Wiring in the roof of our air shower is serviced from a ladder. The roof's lid carries the mains inlet and the power supply and lies under the lifting eyes, so it should stay on. It has two openings instead, and each needs a cover that one person can take off and hold.

From the middle of an opening: it measures 960 x 270 mm, with corners of 5 mm radius, in a flat lid of 1.21 mm stainless 304. The lid is free underneath for 35 mm around the opening, so it can take threads there at places of your choice. On top, the mains inlet begins 512 mm away lengthwise, and the power supply's housing 170 mm away crosswise.

The cover guards live wiring, so it may open only with a tool. It carries no load. The roof stands outside the cleanroom, indoors. We need 600 covers a year.

A flat plate that laps over the opening is enough, as nothing rests on it. It measures 1012 x 322 mm, so it covers the lid by 26 mm on every side. That leaves 6 mm to the mains inlet and 9 mm to the power supply's housing.

Six M4 screws hold it, three along each long edge and 480 mm apart. They sit in the middle of the lap, 13 mm from the opening, where the lid has room for self-clinching nuts. The screws keep the live wiring behind a tool, and the nuts stay in the lid. Holes of 5 mm allow for small errors between plate and lid.

The plate is laser cut from 1.21 mm stainless 304, like the lid. It weighs 1012 x 322 x 1.21 mm x 7.9 g/cm3 = 3.1 kg, which one person can hold on a ladder. The upper rim is broken by 0.3 mm for the hands that lift it. The lower rim is broken by 0.3 mm too, as the fingers carry the plate on it and the laser would leave it sharp.

The part in FreeCAD (millimetres):

```python
"""Roof hatch. Opens the roof's wiring, while the lid stays on with the inlet, the supply and the lifting eyes."""

import FreeCAD as App
import Part
from FreeCAD import Vector

SKIN = 1.21
EDGE_BREAK = 0.3
WIDE = {4: 5, 5: 6.5, 6: 7.5, 8: 11, 12: 16}  # clearance holes by thread size, with room for small errors of place
CUT_OUT_R = 5
HATCH_L = 960
HATCH_W = 270
HATCH_LAP = 26
HATCH_SCREWS = [(i * HATCH_L / 2, k * (HATCH_W + HATCH_LAP) / 2) for i in (-1, 0, 1) for k in (-1, 1)]


def holes(shape, spots, d, reach=5):
    """Round holes at the spots of the XY plane, as deep as the reach to each side of it."""
    return shape.cut([Part.makeCylinder(d / 2, 2 * reach, Vector(x, y, -reach)) for x, y in spots])


def slab(width, height, t, r):
    """A rectangle with round corners, raised from the XY plane."""
    box = Part.makeBox(width, height, t, Vector(-width / 2, -height / 2, 0))
    corners = [e for e in box.Edges if abs(e.CenterOfMass.z - t / 2) < 0.01]
    return box.makeFillet(r, corners)


hatch = slab(HATCH_L + 2 * HATCH_LAP, HATCH_W + 2 * HATCH_LAP, SKIN, CUT_OUT_R)
hatch = hatch.makeChamfer(EDGE_BREAK, [e for e in hatch.Edges if abs(e.CenterOfMass.z - SKIN / 2) > 0.01])  # upper and lower rim
hatch = holes(hatch, HATCH_SCREWS, WIDE[4])

result = hatch
Part.show(result)
```
